Front plate for an instrument's control panel. Datum: bottom centre of the panel's front face, x right, y up, depths to the rear.

The housing's opening is 136 x 178 mm, from y 2 to 180. Its four screw seats are at depth 15, at x ±59, y 29 and 170; 2.9 mm screws come from behind. A circuit board lies with its front at depth 12 and is screwed at x ±43, y 14 and 74.

The plate also locates a display with an 88 x 58 mm cover glass, centred at x 0, y 135.5, on a 96 x 66 mm module behind; two light rings, 43 mm across, at x ±34.5, y 44; and four 14 mm keys at x ±58, y 14 and 74. A printed film is taped over the whole front. Fingers push with about 6 N. The panel is indoors, next to mains equipment. 3,000 a year.

Everything on the panel hangs on this plate, so it carries the board and display itself and the panel can be built face down. PC-ABS V0 suits indoor use beside mains parts, and one mould gives the plate with all its posts.

The plate is 2.5 mm thick and leaves 0.4 mm around it in the opening; the film hides that seam. Eight 6.4 mm posts with 2.4 mm pilot holes stand behind it. Four end at depth 12 for the board, four at 15 for the housing. The board's posts are 15 mm from the keys, so a push hardly bends the board.

The window is 90 x 60 mm at the front and narrows to 89.1 x 59.1 mm at the rear, which places the cover glass to within 0.6 mm each way. Ring holes are 43.3 mm and key holes 14.5 mm, so the keys move freely. All holes and posts lie along the mould's pull, and no slides are needed.

The part in CadQuery (millimetres):

```python
"""Fascia."""

import cadquery as cq

PILOT = 2.3


def corners(x, y):
    return [(-x, -y), (x, -y), (x, y), (-x, y)]


PANEL_W = 140
PANEL_H = 182
WALL = 2.5
KNOBS = [(-34.5, 44), (34.5, 44)]
KEYS = [(x, y + 44) for x, y in corners(58, 30)]
KEY_D = 14
RING_D = 43
DISPLAY_AT = (0, 135.5)
WINDOW = (90, 60)
BOARD_TOP = -12
BOARD_SCREWS = [(x, y + 44) for x, y in corners(43, 30)]
FASCIA_SEAT = -15
FASCIA_SCREWS = [(-59, 29), (59, 29), (-59, 170), (59, 170)]


def oblong(width, height, radius):
    return cq.Sketch().rect(width, height).vertices().fillet(radius)


fascia = (
    cq.Workplane("XY", origin=(0, PANEL_H / 2, -WALL))
    .placeSketch(oblong(PANEL_W - 2 * 2.4, PANEL_H - 2 * 2.4, 4 - 2.4))
    .extrude(WALL, taper=1)
)

for at, end in ((BOARD_SCREWS, BOARD_TOP), (FASCIA_SCREWS, FASCIA_SEAT)):
    posts = (
        cq.Workplane("XY", origin=(0, 0, -WALL))
        .pushPoints(at)
        .circle(6.4 / 2)
        .extrude(end + WALL, taper=0.7)
    )
    pilots = (
        cq.Workplane("XY", origin=(0, 0, end))
        .pushPoints(at)
        .circle((PILOT + 0.1) / 2)
        .extrude(-WALL - end, taper=0.6)
    )
    fascia = fascia.union(posts).cut(pilots)

window = (
    cq.Workplane("XY", origin=(*DISPLAY_AT, 0))
    .placeSketch(oblong(*WINDOW, 1.5))
    .extrude(-WALL, taper=10)
)
knob_holes = cq.Workplane("XY").pushPoints(KNOBS).circle((RING_D + 0.3) / 2).extrude(-WALL)
key_holes = cq.Workplane("XY").pushPoints(KEYS).circle((KEY_D + 0.5) / 2).extrude(-WALL)

result = fascia.cut(window).cut(knob_holes).cut(key_holes)
```
